Starboard half of a small survey aircraft's fuselage; 120 a year. It gives the body its shape and ties the internal frames together.

Datum: x from the mid-plane, y aft from the nose, z up from the ground, in mm.

- Half width / belly / back: y 226: 96/173/319; y 466: 105/162/354; y 836: 64/162/280; y 1432: 22/175/219.
- Other half meets it at x 0.
- Front hatch: above z 274, to y 578. Rear cover: 340 long from y 668, z 280, sloping down 8.8°.
- Camera looks out below z 166, y 433 to 493. Cooler: below z 165, y 680 to 790.
- Wing root: x 118, leading edge y 429, z 217, chord 272, incidence 3.2°. Wing fittings pass through its front 80%.
- Tailplane root: x 28; bush 10 across at y 1334, z 197.
- M4 leg screws, leaning 20° inward at the top: through x 36.5, z 163.1 and x 53.4, z 169.2, at y 380.
- Wing bolt: enters the root's fillet from below at x 110, y 473, with a 9 mm washer.
- Firewall screws: heads 5.7 across pass the skin at y 1424, 65° above and below the level of z 197.
- On the mid-plane, top: pitot hose y 85; antenna lead's bush, for a 10 mm hole, y 656; 4.5 mm fin pegs y 1280 and 1340; fin vents y 1265, 1295 and 1350. Belly: 4.5 mm fin pegs y 1100 and 1220; fin vents y 1080, 1160 and 1235.
- Tail loads: 45 N thrust, 16 N on the tailplane half.
- -10 to 45 °C, sun.

The shell is a large, thin, double-curved skin, and 120 a year doesn't pay for an injection tool of this length. I vacuum form it from PC-ABS in a hollow tool, so the tool sets the outside, where the covers, wing and paint need it. The wall is 1.15 mm on average; the frames carry the concentrated loads. At y 466 the skin is about 1.7 times as long round as the tool's mouth is high, so it starts as 2 mm sheet. It stays thicker near the mid-plane and comes out thinnest in the fillets, which the model's even wall doesn't show. The bond line inside is only 0.15 mm, so all that is bonded inside, from the frames and seam strips to the wing fittings in the fillets, must be made to the wall measured on the first shells.

Splitting the body at the mid-plane lets the half draw out sideways. The edge stops 0.08 mm short of the plane, which leaves half the bond line.

The fillets to wing and tailplane are formed in the same piece, so no joint shows there. Their flanks lean outward, and the thin trailing edges become rounds of about 2 mm radius, because sheet can't be drawn into a knife edge.

A router cuts the openings; those for the hatch and rear cover lie 0.3 mm outside their nominal lines. The wing opening keeps a 2 mm lip inside the root section. The tailplane's bush gets a 10.2 mm hole and the leg screws 4.5 mm holes, drilled in a jig.

The model, in build123d:

```python
"""Right shell. Here x points to port, so the shell lies at negative x; the brief gives distances from the mid-plane. It is built as the left half, then mirrored."""

import math
from bisect import bisect
from functools import cache
from itertools import accumulate
from build123d import *

HEIGHT = 355
WALL = 1.15
BOND, HALF_JOINT = 0.15, 0.08  # bond line under the fuselage's skin; half the one between the halves of a shell
SEAM, PLAY = 0.3, 0.2  # half the gap round a cover, play in a cut or sintered hole
M4_CLEAR = 4.5
POD = [(0, 0, 206, 206, 206, 0), (4, 9, 200, 212, 206, 0), (16, 20, 195, 220, 206, 0), (50, 41, 190, 241, 207, 0.01),
       (126, 74, 182, 280, 209, 0.04), (226, 96, 173, 319, 212, 0.07), (346, 106, 166, 347, 214, 0.08),
       (466, 105, 162, HEIGHT - 1, 215, 0.08), (566, 99, 160, 344, 213, 0.08), (686, 85, 160, 320, 210, 0.09),
       (836, 64, 162, 280, 206, 0.09), (996, 42, 165, 248, 202, 0.09), (1156, 29, 171, 229, 199, 0.05),
       (1306, 24, 174, 221, 197, 0), (1380, 22.5, 174.5, 219.5, 197, 0), (1432, 22, 175, 219, 197, 0)]
TAIL_END, THRUST_Z = POD[-1][0], POD[-1][4]
LINED = WALL + BOND  # where pieces bonded into the shell begin
PEG_D = 4.5
FIN_PEG_Y = (1280, 1340)
VENTRAL_PEG_Y = (1100, 1220)
VENT_D, FIN_VENT_Y, VENTRAL_VENT_Y = 3, (1265, 1295, 1350), (1080, 1160, 1235)  # each chamber of a fin breathes into the tail cone
HATCH_Z, HATCH_END, HATCH_R = 274, 578, 18
SPINE, SPINE_LONG, SPINE_R = Pos(0, 668, 280) * Rot(-8.8, 0, 0), 340, 9  # the plane of the spine cover's seam
LENS_Y, LENS_PORT, LENS_SILL = 463, 60, 166  # camera port in the belly
HOSE_Y = 85
PUCK_LEAD = 656
PUCK_HOLE = 10
COOLER_Y = 735
COOLER_PORT = 110
COOLER_SILL = 165
LEG_Y = 380
LEG_HOLES = (9, 27)
LEG = Pos(28, LEG_Y, 160) * Rot(0, -20, 0)  # the inner end of the leg's top face
ROOT, INCIDENCE = (118, 429, 217), 3.2
WING = Pos(ROOT) * Rot(-INCIDENCE, 0, 0)
PANEL, ROOT_CHORD, TIP_CHORD, SWEEP = 942, 272, 175, 57
THICK, CAMBER, EDGE = 0.13, 0.035, 0.8  # parts of the chord; half the trailing edge
ROOT_R = 1500
ROOT_FILLETS = {"wing": [(-1, 6), (-0.6, 7), (0, 14), (0.5, 18), (1, 6)], "tail": [(-1, 5), (-0.5, 5), (0, 10), (0.5, 5), (1, 5)]}
FILLET_END_R, FILLET_DRAFT, FILLET_DIVE = 2, 0.1, 0.12  # behind the trailing edge; parts of the width by which it leans at its top and runs out at its foot
ROOT_LIP = 2
SHOULDER_REACH = 0.8
TONGUE_AT = (45, -3)
BOLT_X = -8
BOLT_SEAT = -9.5
BOLT_PORT = 9.5
TAILPLANE = [(12, 1250, 1416, 22), (28, 1268, 1417, 15), (48, 1283, 1417, 12.5), (75, 1293, 1417, 11.5), (110, 1298, 1417, 11),
             (200, 1306, 1416, 10.5), (290, 1314, 1416, 10), (320, 1320, 1416, 9), (340, 1335, 1419, 7.5), (352, 1362, 1422, 5), (358, 1400, 1424, 3)]
TAIL_ROOT = 28
TAIL_EDGE = 0.5
ELEVATOR_Y = 1334
TAIL_BUSH = (10, 8.05, 10)
FIREWALL_SCREW = 8
FIREWALL_ANGLES = (65, -65)
TAIL_RING = (41.3, 39)


def through(rows, x):
    """The row at x, on smooth curves through the given rows."""
    steps = [b[0] - a[0] for a, b in zip(rows, rows[1:])]
    rates = [[(v - u) / h for u, v in zip(a, b)] for a, b, h in zip(rows, rows[1:], steps)]
    inner = [[(p * k + q * h) / (h + k) for p, q in zip(a, b)] for a, b, h, k in zip(rates, rates[1:], steps, steps[1:])]
    slopes = [rates[0], *inner, rates[-1]]
    k = min(max(bisect([r[0] for r in rows], x) - 1, 0), len(steps) - 1)
    h, t = steps[k], (x - rows[k][0]) / steps[k]
    return [(1 + 2 * t) * (1 - t) ** 2 * a + t * (1 - t) ** 2 * h * p + t * t * (3 - 2 * t) * b + t * t * (t - 1) * h * q
            for a, b, p, q in zip(rows[k], rows[k + 1], slopes[k], slopes[k + 1])]


def spread(a, b, count, power=1):
    """count + 1 values from a to b; a power over 1 crowds them toward a."""
    return [a + (b - a) * (k / count) ** power for k in range(count + 1)]


def outline(points, *corners):
    """A spline through the points, closed by straight lines over the corners."""
    curve = Edge.make_spline([Vector(p) for p in points], parameters=list(range(len(points))))
    return Wire([curve, *Wire.make_polygon([points[-1], *corners, points[0]], close=False).edges()])


def slab(x=(-1300, 1300), y=(-100, 1600), z=(-100, 400)):
    return Solid.make_box(x[1] - x[0], y[1] - y[0], z[1] - z[0], Plane((x[0], y[0], z[0])))


def spot(place, *point):
    return (place * Pos(*point)).position


@cache
def pod_row(y):
    return through([(math.sqrt(r[0]), *r[1:]) for r in POD], math.sqrt(y))


def pod_point(y, angle, inset=0):
    """The fuselage's skin at station y; angle: degrees up from the port chine."""
    if inset:
        out = pod_normal(y, angle)
        return pod_point(y, angle) - Vector(out.X, 0, out.Z) * (inset / (out.X ** 2 + out.Z ** 2))
    _, half, belly, back, chine, waist = pod_row(y)
    c, s = math.cos(math.radians(angle)), math.sin(math.radians(angle))
    full = 2 + 0.6 * math.sin(math.pi / 2 * min(max((1400 - y) / 550, 0), 1)) ** 2 * (s > 0)
    reach = (abs(c) ** full + abs(s) ** full) ** (-1 / full)
    rise = reach * s * (back - chine if s > 0 else chine - belly)
    return Vector(half * reach * c * (1 - waist * (1 - math.exp(-(rise / half / 0.3) ** 2))), y, chine + rise)


def pod_normal(y, angle):
    along, up = pod_point(y + 0.1, angle) - pod_point(y - 0.1, angle), pod_point(y, angle + 0.5) - pod_point(y, angle - 0.5)
    return along.cross(up).normalized()


def pod_angle(y, z, inset=0):
    low, high = -90, 90
    while high - low > 0.001:
        middle = (low + high) / 2
        low, high = (middle, high) if pod_point(y, middle, inset).Z < z else (low, middle)
    return low


def on_pod(y, angle):
    """A place on the skin, with z pointing out of it."""
    out = pod_normal(y, angle)
    return Location(Plane(pod_point(y, angle), Vector(0, 1, 0).cross(out), out))


@cache
def pod_body(start, end, low, high, inset=0):
    """The fuselage between two stations and two angles, closed by a chord."""
    angles = spread(low, high, round((high - low) / 5))
    steps = max(round((end ** 0.5 - start ** 0.5) / 0.5), 6)
    return Solid.make_loft([outline([pod_point(v * v, a, inset) for a in angles]) for v in spread(start ** 0.5, end ** 0.5, steps)])


def foil(s):
    """Half the thickness of a unit section, at s * s of its chord."""
    return 5 * (0.2969 * s - 0.126 * s ** 2 - 0.3516 * s ** 4 + 0.2843 * s ** 6 - 0.1036 * s ** 8)


def foil_point(s, lead, trail, thickness, camber=0, edge=EDGE):
    """s runs from 1 at the trailing edge over the top to 0 at the nose, and underneath to -1."""
    return lead + (trail - lead) * s * s, math.copysign(thickness * foil(abs(s)) + edge * s * s, s) + 4 * camber * s * s * (1 - s * s)


def panel_row(span):
    lead = SWEEP * span / PANEL
    return span, lead, lead + ROOT_CHORD + (TIP_CHORD - ROOT_CHORD) * span / PANEL, 0, 1


def wing_point(row, s, inset=0):
    span, lead, trail, rise, swell = row
    before, here, after = (Vector(span, *foil_point(v, lead, trail, (trail - lead) * THICK * swell, (trail - lead) * CAMBER)) for v in (s - 1e-4, s, s + 1e-4))
    way = (after - before).normalized()
    return here + Vector(0, way.Z * inset, rise - way.Y * inset)


def root_land(name, y):
    """The x at which the root's fillet ends, in a flat that faces the wing or the tailplane."""
    return TAIL_ROOT if name == "tail" else ROOT[0] - ROOT_R + math.sqrt((ROOT_R - PLAY) ** 2 - (y - ROOT[1]) ** 2)


def root_rim(name, s):
    """A point of the section on that flat, and the way out of the section there. Its trailing edge is thickened, so that it can be formed."""
    def at(s):
        if name == "tail":
            y, z = foil_point(s, *through(TAILPLANE, TAIL_ROOT)[1:], edge=TAIL_EDGE)
            return Vector(0, y, THRUST_Z + z + math.copysign((FILLET_END_R - TAIL_EDGE) * s ** 24, s))
        _, y, z = wing_point(panel_row(root_land(name, ROOT[1] + ROOT_CHORD * s * s) - ROOT[0]), s)
        return Vector(0, *on_root(y, z + math.copysign((FILLET_END_R - EDGE) * s ** 24, s)))
    way = (at(s + 1e-4) - at(s - 1e-4)).normalized()
    return at(s), Vector(0, -way.Z, way.Y)


@cache
def root_fillet(name, inset=0):
    """The left root: a hollow curve all round the section, from its flat down into the fuselage's side."""
    def side(p):
        return pod_point(p.Y, pod_angle(p.Y, p.Z, inset), inset).X
    stations = [(*root_rim(name, s), through(ROOT_FILLETS[name], s)[1]) for s in (0.93 * math.sin(a * math.pi / 2) + 0.07 * a for a in spread(1, -1, 64))]
    (top, up, end), (bottom, down, _) = stations[0], stations[-1]
    for angle in spread(math.atan2(down.Z, down.Y), math.atan2(up.Z, up.Y), 4)[1:-1]:
        out = Vector(0, math.cos(angle), math.sin(angle))
        stations.append(((top + bottom) / 2 + out * FILLET_END_R, out, end))

    def point(t, rim, out, wide):
        """t runs from 0 at the flat to 1 at the foot."""
        rim -= out * inset
        p = rim + out * (wide + inset) * t * (FILLET_DRAFT + (1 - FILLET_DRAFT) * max(t, 0))
        high, dive = root_land(name, rim.Y) - side(rim), FILLET_DIVE * wide
        return Vector(side(p) + (1 - t) * (dive + (high - dive) * abs(1 - t)), p.Y, p.Z)

    rows = [[point(t, *station) for station in stations] for t in spread(-0.125, 1.25, 11)]
    run = [0, *accumulate((b - a).length for a, b in zip(rows[4], rows[4][1:] + rows[4][:1]))]

    def ring(points):
        return Wire([Edge.make_spline(points, periodic=True, parameters=run)])
    faces = Shell.make_loft([ring(row) for row in rows]).faces()
    for row, x in ((rows[0], ROOT[0] + 10), (rows[-1], 5)):
        flat = ring([Vector(x, p.Y, p.Z) for p in row])
        faces += [*Shell.make_loft([ring(row), flat], True).faces(), Face(flat)]
    return Solid(Shell(faces)).fix() & (slab(x=(0, TAIL_ROOT - inset)) if name == "tail" else
                                        Solid.make_cylinder(ROOT_R - PLAY - inset, HEIGHT, Plane((ROOT[0] - ROOT_R, ROOT[1], 0))))


def root_window(inset):
    """The front of the wing's section at the root, with a round end."""
    last = SHOULDER_REACH ** 0.5
    points = [p - out * inset for p, out in (root_rim("wing", s) for s in spread(last, -last, 36))]
    curve = Edge.make_spline(points, parameters=list(range(len(points))))
    return Face(Wire([curve, Edge.make_tangent_arc(points[-1], curve % 1, points[0])]))


FIREWALL_STUDS = [Pos(0, TAIL_END - FIREWALL_SCREW, THRUST_Z) * Rot(0, 90 - a, 0) * Pos(0, 0, TAIL_RING[0] / 2) for a in FIREWALL_ANGLES]
LEG_STUDS = [LEG * Pos(x, 0, 0) for x in LEG_HOLES]
FIN_PEGS, VENTRAL_PEGS = [on_pod(y, 90) for y in FIN_PEG_Y], [on_pod(y, -90) for y in VENTRAL_PEG_Y]
VENTS = [on_pod(y, 90) for y in FIN_VENT_Y] + [on_pod(y, -90) for y in VENTRAL_VENT_Y]
TAIL = Pos(0, 0, THRUST_Z)
WING_BOLT = WING * Pos(BOLT_X, TONGUE_AT[0], BOLT_SEAT) * Rot(180, 0, 0)


def on_root(y, z):
    """y and z in the aircraft of a point on the wing's root."""
    return tuple(spot(WING, 0, y, z))[1:]


def shell_drillings():
    """Drilled holes: place, diameter. Those for the legs follow their leaning screws. The firewall's screws pass the skin with their heads."""
    return [*((p * Pos(0, 0, LINED), 6.5) for p in FIREWALL_STUDS), *((p * Pos(0, 0, 4) * Rot(180, 0, 45), M4_CLEAR) for p in LEG_STUDS),
            (on_pod(HOSE_Y, 90), 11), (on_pod(PUCK_LEAD, 90), PUCK_HOLE), *((p, PEG_D + 0.5) for p in FIN_PEGS + VENTRAL_PEGS), *((p, VENT_D) for p in VENTS),
            (WING_BOLT * Pos(0, 0, 3), BOLT_PORT), (TAIL * Pos(TAIL_ROOT, ELEVATOR_Y) * Rot(0, 90, 0), TAIL_BUSH[0] + PLAY)]


def side_view(y, z, radius):
    """An opening seen from the side: a rectangle with round corners in the plane x = 0."""
    with BuildSketch(Plane.YZ) as sketch:
        with Locations((sum(y) / 2, sum(z) / 2)):
            RectangleRounded(y[1] - y[0], z[1] - z[0], radius)
    return sketch.sketch


def hatch_view(gap):
    return side_view((0, HATCH_END + gap), (HATCH_Z - gap, 420), HATCH_R + gap)


def spine_view(gap):
    return side_view((-gap, SPINE_LONG + gap), (-gap, 100), SPINE_R + gap)


def lens_view():
    return side_view((LENS_Y - LENS_PORT / 2, LENS_Y + LENS_PORT / 2), (100, LENS_SILL), SPINE_R)


def cooler_view(gap=0):
    return side_view((COOLER_Y - COOLER_PORT / 2 - gap, COOLER_Y + COOLER_PORT / 2 + gap), (100, COOLER_SILL + gap), SPINE_R + gap)


def with_roots(body, inset=0):
    return body + root_fillet("wing", inset) + root_fillet("tail", inset)


@cache
def fuselage_half():
    """The outside of the left half."""
    return with_roots(split(pod_body(0.3, TAIL_END, -110, 110), Plane.YZ.offset(HALF_JOINT), mode=Mode.PRIVATE))


@cache
def plain_shell():
    with BuildPart() as part:
        add(fuselage_half())
        add(with_roots(pod_body(1.6, TAIL_END + 2, -110, 110, WALL), WALL), mode=Mode.SUBTRACT)
        for opening in (hatch_view(SEAM), SPINE * spine_view(SEAM), lens_view(), cooler_view(), root_window(ROOT_LIP)):
            extrude(opening, 120, both=True, mode=Mode.SUBTRACT)
        for place, d in shell_drillings():
            with Locations(place):
                Hole(d / 2, 5)
    return part.part


left = plain_shell()

with BuildPart() as part:
    add(left)
    mirror(about=Plane.YZ, mode=Mode.REPLACE)

result = part.part
```
